Half of a robot's leg link: it straddles the hip servo and turns with it, ±30°. Sizes in mm from the shaft's axis; z = 0 under the servo's tabs, x outward along the leg.
- Shaft tip at z = 13. Single-arm horn fitted from outside: hub 7.2 in diameter, arm z = 13.1 to 14.6, narrowing to 4.2 at its end hole; 1.7 mm screws at x = 6.8 and 16.8, 3.5 long.
- Pivot below: 9 in diameter, z = −19.2 to −24.5, on a wide foot. It is loose until the bracket is on, and both slide on sideways. Nothing may be sprung.
- Outer end: a similar fork, 15.5 wide, stands back to back and crossed at 90°. Contact plane x = 30.5, centre z = −5. It has pilots for 2 mm screws on a 10 mm square; two on a diagonal are used, and which diagonal depends on the leg.
- A servo plug, 8.2 across its corners, passes between the forks.
- Foot load 2.3 N, 113 out; stall torque 0.18 N m. 300 a year.

A U with one arm on the horn and one on the pivot turns the foot's moment into a pair of forces, 2.3 × 113 / 35 = 7.4 N at each arm. It is printed in PLA on edge, so that the layers follow the U round its corners.

Assembly sets the gap between the arms. At 32.5 mm, the bracket can stand 2.15 mm high while it slides on: the upper arm clears the shaft's tip by 0.15 mm, and the lower arm still clears the pivot's foot by as much. Then it drops into place.

The upper arm is 3.5 mm thick. A recess of 1.4 mm takes the horn with 0.4 mm a side, and leaves 2.1 mm for the horn's two screws, which pass on the torque. The hub passes through a 9 mm hole. The lower arm is 3 mm with a 9.5 mm hole.

On the web, two wedge lugs 4 mm high straddle the other fork with 0.3 mm a side. All four screw holes are there, so either diagonal works, and an 8.8 mm hole passes the plug.

The part in FreeCAD (millimetres):

```python
"""Hip bracket."""

import math

import FreeCAD as App
import Part
from FreeCAD import Vector

EDGE = 0.5
LEAD_IN = 0.3
FIT = 0.3  # a side, where a printed face slides past another
CLEAR_D = 2.3
FINE_PILOT_D = 1.3
HUB_D = 7.2
HORN_Z = (13.1, 14.6)
HORN_END_D = 4.2
HORN_HOLES = [4.8 + 2 * k for k in range(7)]
HORN_SCREWS = (HORN_HOLES[1], HORN_HOLES[-1])
STUB_D = 9
BRACKET_W = 15.5
BRACKET_Z = (-24.5, 14.5)
BRACKET_MID = sum(BRACKET_Z) / 2
HORN_ARM_T = 3.5
PIVOT_ARM_T = 3
WEB_X = 30
WEB_PAD = 0.5
WEB_T = 3.5
WEB_HOLE_PITCH = 10
CABLE_HOLE_D = 8.8  # passes a JR servo plug, 8.2 across its corners
LUG_ROOT = 12.5
LUG_H = 4
RIB_X = (10.5, 12.5)
RIB_H = 1
RECESS_PLAY = 0.4
HUB_HOLE_D = 9
PIVOT_PLAY = 0.5


def block(x, y, z):
    """A box between two values on each axis."""
    return Part.makeBox(x[1] - x[0], y[1] - y[0], z[1] - z[0], Vector(x[0], y[0], z[0]))


def about(size, middle=0):
    return (middle - size / 2, middle + size / 2)


def horn_outline(play=0.0):
    """The single-arm horn: two circles and their tangents."""
    hub, end, length = HUB_D / 2 + play, HORN_END_D / 2 + play, HORN_HOLES[-1]
    lean = (hub - end) / length
    rise = (1 - lean**2) ** 0.5
    upper = Vector(hub * lean, hub * rise, 0), Vector(length + end * lean, end * rise, 0)
    lower = Vector(hub * lean, -hub * rise, 0), Vector(length + end * lean, -end * rise, 0)
    outline = [
        Part.LineSegment(upper[0], upper[1]),
        Part.Arc(upper[1], Vector(length + end, 0, 0), lower[1]),
        Part.LineSegment(lower[1], lower[0]),
        Part.Arc(lower[0], Vector(-hub, 0, 0), upper[0]),
    ]
    return Part.Face(Part.Wire([c.toShape() for c in outline]))


def bar(points):
    """An (x, z) outline extruded across the bracket's width."""
    corners = [Vector(x, -BRACKET_W / 2, z) for x, z in points]
    return Part.Face(Part.makePolygon(corners + corners[:1])).extrude(Vector(0, BRACKET_W, 0))


screw_hole_d = CLEAR_D

bottom, top = BRACKET_Z
pivot_face, horn_face = bottom + PIVOT_ARM_T, top - HORN_ARM_T
r = BRACKET_W / 2
corners = [Vector(0, -r, bottom), Vector(WEB_X, -r, bottom), Vector(WEB_X, r, bottom), Vector(0, r, bottom)]
profile = [Part.LineSegment(a, b).toShape() for a, b in zip(corners, corners[1:])]
profile.append(Part.Arc(corners[-1], Vector(-r, 0, bottom), corners[0]).toShape())
part = Part.Face(Part.Wire(profile)).extrude(Vector(0, 0, top - bottom))
part = part.cut(block((-BRACKET_W, WEB_X - WEB_T), about(2 * BRACKET_W), (pivot_face, horn_face)))
ends = [e for e in part.Edges if min(abs(e.CenterOfMass.z - z) for z in BRACKET_Z) < 1e-4]
part = part.makeChamfer(EDGE, ends)
# lead-in at the mouth of the fork
mouth = [
    e for e in part.Edges
    if isinstance(e.Curve, Part.Circle) and pivot_face - 0.1 < e.CenterOfMass.z < horn_face + 0.1
]
part = part.makeChamfer(LEAD_IN, mouth)

# a pad between wedge lugs that straddle the other bracket, and the rib on the pivot arm
grip = BRACKET_W / 2 + FIT
lug = [(WEB_PAD, grip), (LUG_H - LEAD_IN, grip), (LUG_H, grip + LEAD_IN), (LUG_H, LUG_ROOT - LUG_H), (0, LUG_ROOT)]
lugs = bar([(WEB_X + x, BRACKET_MID + side * z) for side in (1, -1) for x, z in lug[::side]])
slope = RIB_H / math.tan(math.radians(65))
rib = bar([
    (RIB_X[0], pivot_face),
    (RIB_X[1], pivot_face),
    (RIB_X[1] - slope, pivot_face + RIB_H),
    (RIB_X[0] + slope, pivot_face + RIB_H),
])
part = part.multiFuse([lugs, rib]).removeSplitter()

# horn recess, hub hole and pivot hole
recess = horn_outline(RECESS_PLAY).translated(Vector(0, 0, HORN_Z[0]))
part = part.cut(recess.extrude(Vector(0, 0, HORN_ARM_T)))
part = part.cut(Part.makeCylinder(HUB_HOLE_D / 2, HORN_ARM_T, Vector(0, 0, horn_face)))
for x in HORN_SCREWS:
    part = part.cut(Part.makeCylinder(FINE_PILOT_D / 2, HORN_ARM_T, Vector(x, 0, horn_face)))
pivot_r = (STUB_D + PIVOT_PLAY) / 2
part = part.cut(Part.makeCylinder(pivot_r, PIVOT_ARM_T, Vector(0, 0, bottom)))
part = part.cut(Part.makeCone(pivot_r + LEAD_IN, pivot_r, LEAD_IN, Vector(0, 0, bottom)))
part = part.cut(Part.makeCone(pivot_r, pivot_r + LEAD_IN, LEAD_IN, Vector(0, 0, pivot_face - LEAD_IN)))

# cable hole and four screw holes in the web
web_holes = [(CABLE_HOLE_D, 0, BRACKET_MID)]
for y in about(WEB_HOLE_PITCH):
    for z in about(WEB_HOLE_PITCH, BRACKET_MID):
        web_holes.append((screw_hole_d, y, z))
for d, y, z in web_holes:
    part = part.cut(Part.makeCylinder(d / 2, WEB_T + WEB_PAD, Vector(WEB_X - WEB_T, y, z), Vector(1, 0, 0)))

result = part.removeSplitter()
Part.show(result)
```
